This arm carries a tilting suction-cup head on a robot's take-out tool. The datum is the head's pivot, with the tilt axis along x and z toward the cup.

Below, the arm stands in a split collar with a 14 mm H8 bore, 8 mm deep. It must slide at least 60 mm in it, turn freely, and show its height to the setter. Above, it holds the head's spigot, 13.96 mm in diameter, which reaches from x = 9 to 17.5. A sealing ring wider than the spigot sits on that end and must not be pinched. The head's body fills x = ±9 and sweeps a radius of 11.4 mm about the pivot.

The tilt is locked by hand and stays tight for years in damp air. A hand may push the pivot sideways with 100 N while the collar's top is 72 mm below it. 480 a year.

Shank, foot and upright cheek are one piece of 6061-T6, which stands steady clamping stress in damp air. The shank is turned on flat bar, then the knuckle is milled from three sides, and the arm is anodised.

The shank is 13.96 mm in diameter and 80 mm long, which gives 72 mm of travel in the collar. Shallow rings every 10 mm are the height scale. Even at a ring, and drawn out until the collar's top is 88 mm below the pivot, the hand's push makes only 100 · 88/239 = 37 MPa.

The foot's top lies 12 mm below the pivot, so the head swings clear. The cheek is 8 mm thick and ends 0.5 mm short of the spigot, which keeps the sealing ring free. It is slit below the bore, and one more cut frees the jaw under the M4 screw's head from the foot, so that it can close. At 2.5 kN the 2.5 by 8 mm ring round the bore sees 2500 · 11/8.25/20 = 167 MPa, below the yield of 240.

CAD program (FreeCAD, mm):

```python
"""Swivel arm. Shank, foot and slit cheek in one. The origin is the head's pivot, and the cheek stands at +x."""

import FreeCAD as App
import Part
from FreeCAD import Vector

M4 = 4
M4_CLEAR = 4.5
CLAMP_BORE, FIT = 14, 0.04  # the kit's 14 mm clamp size, H8; the play comes off the shaft
SLIT = 1
SHANK_D = CLAMP_BORE - FIT
SHANK_L, RING_PITCH, RING_W, RING_DEPTH = 80, 10, 0.8, 0.25
FOOT_DROP, FOOT_T, KNUCKLE_W, KNUCKLE_CHAMFER = 16, 4, 19, 4.5
CHEEK_T, CHEEK_SCREW_DROP = 8, 11
BLOCK_L = 18
CHEEK_IN, CHEEK_OUT = BLOCK_L / 2, BLOCK_L / 2 + CHEEK_T
CHEEK_MID = CHEEK_IN + CHEEK_T / 2
SHANK_END = -FOOT_DROP - SHANK_L
RINGS = [SHANK_END + RING_PITCH * k for k in range(1, SHANK_L // RING_PITCH)]
KNUCKLE_OUTLINE = [(-CHEEK_IN, KNUCKLE_CHAMFER - KNUCKLE_W / 2), (KNUCKLE_CHAMFER - CHEEK_IN, -KNUCKLE_W / 2),
                   (CHEEK_OUT, -KNUCKLE_W / 2), (CHEEK_OUT, KNUCKLE_W / 2),
                   (KNUCKLE_CHAMFER - CHEEK_IN, KNUCKLE_W / 2), (-CHEEK_IN, KNUCKLE_W / 2 - KNUCKLE_CHAMFER)]
CHEEK_PINCH = Vector(CHEEK_MID, -KNUCKLE_W / 2, -CHEEK_SCREW_DROP)
LEAD_IN = 0.5


def prism(points, height):
    pts = [Vector(x, y, 0) for x, y in points]
    return Part.Face(Part.makePolygon(pts + pts[:1])).extrude(Vector(0, 0, height))


shank = Part.makeCylinder(SHANK_D / 2, SHANK_L, Vector(0, 0, SHANK_END))
shank = shank.makeChamfer(LEAD_IN, [e for e in shank.Edges if e.BoundBox.ZMax < SHANK_END + LEAD_IN])
for z in RINGS:  # the rings are the scale that the height is read by
    base = Vector(0, 0, z - RING_W / 2)
    ring = Part.makeCylinder(SHANK_D / 2 + RING_DEPTH, RING_W, base)
    shank = shank.cut(ring.cut(Part.makeCylinder(SHANK_D / 2 - RING_DEPTH, RING_W, base)))

foot = prism(KNUCKLE_OUTLINE, FOOT_T)
foot.translate(Vector(0, 0, -FOOT_DROP))

# The cheek is drawn in XY, then stood up with x along y and y along z
cheek_place = App.Placement(Vector(CHEEK_IN, 0, 0), App.Rotation(Vector(1, 1, 1), 120))
half = KNUCKLE_W / 2
cheek = prism([(-half, -FOOT_DROP), (half, -FOOT_DROP), (half, half - KNUCKLE_CHAMFER),
               (half - KNUCKLE_CHAMFER, half), (KNUCKLE_CHAMFER - half, half),
               (-half, half - KNUCKLE_CHAMFER)], CHEEK_T)
cheek.Placement = cheek_place
bore = Part.makeCylinder(CLAMP_BORE / 2, CHEEK_T)
bore.Placement = cheek_place

part = shank.fuse(foot).fuse(cheek).removeSplitter()

# The slit, and a cut that frees the jaw under the screw's head from the foot
part = part.cut(Part.makeBox(CHEEK_T + SLIT, SLIT, FOOT_DROP, Vector(CHEEK_IN - SLIT, -SLIT / 2, -FOOT_DROP)))
part = part.cut(Part.makeBox(SLIT, KNUCKLE_W / 2, FOOT_DROP, Vector(CHEEK_IN - SLIT, -KNUCKLE_W / 2, -FOOT_DROP)))
part = part.removeSplitter()

part = part.cut(bore)
part = part.cut(Part.makeCylinder(M4_CLEAR / 2, KNUCKLE_W / 2, CHEEK_PINCH, Vector(0, 1, 0)))
part = part.cut(Part.makeCylinder(M4 / 2, KNUCKLE_W, CHEEK_PINCH, Vector(0, 1, 0)))

result = part
Part.show(result)
```
